- Carries the drive from a central pinion to a roller's gear in a paper feeder.
- Two per feeder, so 80,000 a year; the same piece serves both places.
- Journal: fixed steel stud, 5 mm in diameter and 10.5 mm long, from a steel plate (height 0) to an 8 mm head.
- Driver: PA6 pinion, 23 teeth, module 0.6, 21.0 mm away, heights 5.8 to 10.3.
- Driven: PA6 gear, 32 teeth, 23.7 mm away, heights 6.3 to 10.3.
- A wheel 32.5 mm across turns with the driver at heights 2.3 to 5.8.
- Tooth force up to 10.7 N at each mesh, on roughly opposite sides of the gear.
- Greased at assembly; room temperature, some paper dust.

Both distances agree on 47 teeth: 2 x 21 / 0.6 - 23 and 2 x 23.7 / 0.6 - 32. The neighbours are PA6, so this gear is acetal, which also slides well on the steel stud.

The driver's large wheel comes within 21 - 16.25 = 4.75 mm of this axis. The teeth therefore sit above it, at heights 6.3 to 10.3, and only a slim hub of 8.2 to 8.3 mm diameter goes on down beside it to the plate. That leaves about 0.6 mm between hub and wheel. The hub also makes the bore 10.1 mm long, which limits the tilt from teeth at one end.

The 4 mm rim stands on a 1.8 mm web, which keeps the sections thin and the moulding round. The bore is narrowest, 5.15 mm, at the height where the teeth begin, and widens to both ends for the core pins.

CAD program (CadQuery, mm):

```python
"""Idler gear."""

import math
import cadquery as cq

SIDES = (-1, 1)


def polar(centre, radius, angle):
    return centre[0] + radius * math.cos(math.radians(angle)), centre[1] + radius * math.sin(math.radians(angle))


DRAFT = 0.6
PLAY = 0.2
RUN = 0.15
STUD_D = 5
HUB_D = 8
SLOW_ROW = (6.3, 10.3)
COARSE = 0.6
BACKLASH = 0.2
IDLER_TEETH = 47


def teeth(module, count, z0, z1):
    """A 20 degree involute spur gear with a tooth on +x."""
    pitch = module * count / 2

    def roll(r):
        angle = math.acos(min(1, pitch * math.cos(math.radians(20)) / r))
        return math.tan(angle) - angle

    flank = [
        (r, math.degrees((math.pi - BACKLASH) / 2 / count + roll(pitch) - roll(r)))
        for r in (pitch - 1.25 * module, pitch, pitch + module)
    ]
    flanks = [
        [polar((0, 0), r, 360 * k / count + s * half) for r, half in flank[::-s]]
        for k in range(count)
        for s in SIDES
    ]
    outline = cq.Workplane("XY", origin=(0, 0, z0)).moveTo(*flanks[-1][-1])
    for start, middle, end in flanks:
        outline = outline.lineTo(*start).threePointArc(middle, end)
    return outline.close().extrude(z1 - z0)


def turned(points):
    """Revolves a profile of (radius, height) points about the z axis."""
    return cq.Workplane("XZ").polyline(points).close().revolve(360, (0, 0, 0), (0, 1, 0))


def bore(diameter, z0, waist, z1):
    """A running bore, cored from both ends to its waist."""
    radius = diameter / 2
    slope = math.tan(math.radians(DRAFT))
    return turned([
        (0, z0),
        (radius + (waist - z0) * slope, z0),
        (radius, waist),
        (radius + (z1 - waist) * slope, z1),
        (0, z1),
    ])


def wheel(module, count, z0, z1):
    """A toothed rim on a thin web."""
    recess = cq.Workplane("XY", origin=(0, 0, z0)).circle(module * (count - 8) / 2).extrude(z1 - 1.8 - z0)
    return teeth(module, count, z0, z1).cut(recess)


def stud_hub(end):
    """A hub that narrows by the draft from the wheel's top down to its foot."""
    radius = (HUB_D + 0.4) / 2
    foot = radius - (end - PLAY) * math.tan(math.radians(DRAFT))
    return turned([(0, PLAY), (foot, PLAY), (radius, end), (0, end)])


face, end = SLOW_ROW
result = (
    wheel(COARSE, IDLER_TEETH, face, end)
    .union(stud_hub(end))
    .cut(bore(STUD_D + RUN, PLAY, face, end))
)
```
